A robot's forearm has two 4 mm steel side plates, 70 mm apart inside, that need closing along the underside into a stiff box. From the wrist pin, u toward the elbow and v up, the plates' lower edge runs at v = -48 to u = 675. It then drops at 52° toward the elbow boss, 45 mm across, at (822, -172). A rocker's boss of 26 mm radius turns between the plates at (72, 19) and must stay free. The upper side is closed 82 mm above this one. Bending reaches 0.9 kN m, with 40 N m of twist. Build rate is 120 a year.

Closing the underside turns two thin plates into a box that resists twist, and gives the bending a lower flange. One strip can follow both the straight belly and the drop to the elbow, so there is no joint at the corner where the stress turns.

It is 4 mm S355, 70 mm wide to fit between the plates. Taken by the two flanges alone, bending gives 900 / 0.082 = 11 kN, or 39 MPa in 70 × 4 mm.

The outer face lies 4 mm inside the plates' edges, which leaves a ledge for a fillet weld along each side. The strip starts at u = 120, about 22 mm past the rocker's boss, runs to a 52° fold of 8 mm inner radius at u = 677, and goes on 140 mm, ending short of the elbow boss. Laser and press brake make it.

The part in build123d (millimetres):

```python
"""Forearm belly strap."""

from math import asin, atan2, cos, degrees, dist, radians, sin, tan
from build123d import *

ARM_T = 4
STRAP_INSET = 4
FORE_ROOT = (822, -172)  # the forearm's origin is the wrist
FORE_BELLY = -48
FORE_THROAT_U = 675
FORE_END_R = 40
FORE_IN = 35


def polar(r, angle, centre=(0, 0)):
    return (centre[0] + r * cos(radians(angle)), centre[1] + r * sin(radians(angle)))


def heading(a, b):
    return degrees(atan2(b[1] - a[1], b[0] - a[0]))


def upward(edges):
    face = Face(Wire(edges))
    return face if face.normal_at().Z > 0 else -face


def bent(points, t, radii):
    """The section of a bent strip: points are the sharp corners of one face, the metal lies t to their left, radii are the inner ones."""
    ways = [heading(a, b) for a, b in zip(points, points[1:])]
    radii = radii if isinstance(radii, list) else [radii] * (len(points) - 2)
    faces = []
    for off in (0, t):
        last, edges = polar(off, ways[0] + 90, points[0]), []
        for corner, way, following, r in zip(points[1:], ways, ways[1:], radii):
            turn = (following - way + 180) % 360 - 180
            reach = r + t if turn > 0 else -r
            centre = polar(reach, way + 90, polar(-abs(reach * tan(radians(turn / 2))), way, corner))
            arc = [polar(off - reach, way + 90 + turn * k / 2, centre) for k in range(3)]
            edges += [Edge.make_line(last, arc[0]), Edge.make_three_point_arc(*arc)]
            last = arc[2]
        faces.append([*edges, Edge.make_line(last, polar(off, ways[-1] + 90, points[-1]))])
    ends = [Edge.make_line(p, polar(t, way + 90, p)) for p, way in ((points[0], ways[0]), (points[-1], ways[-1]))]
    return upward([*faces[0], ends[1], *reversed(faces[1]), ends[0]])


def throat_heading(corner, pin, r):
    """The way from the hollow corner of a link's underside to the round at its root."""
    return heading(corner, pin) - degrees(asin(r / dist(corner, pin)))


corner = (FORE_THROAT_U + 2, FORE_BELLY + STRAP_INSET)
with BuildPart() as strap:
    extrude(bent([(120, corner[1]), corner, polar(140, throat_heading((FORE_THROAT_U, FORE_BELLY), FORE_ROOT, FORE_END_R), corner)], ARM_T, 8), FORE_IN, both=True)

result = strap.part
```
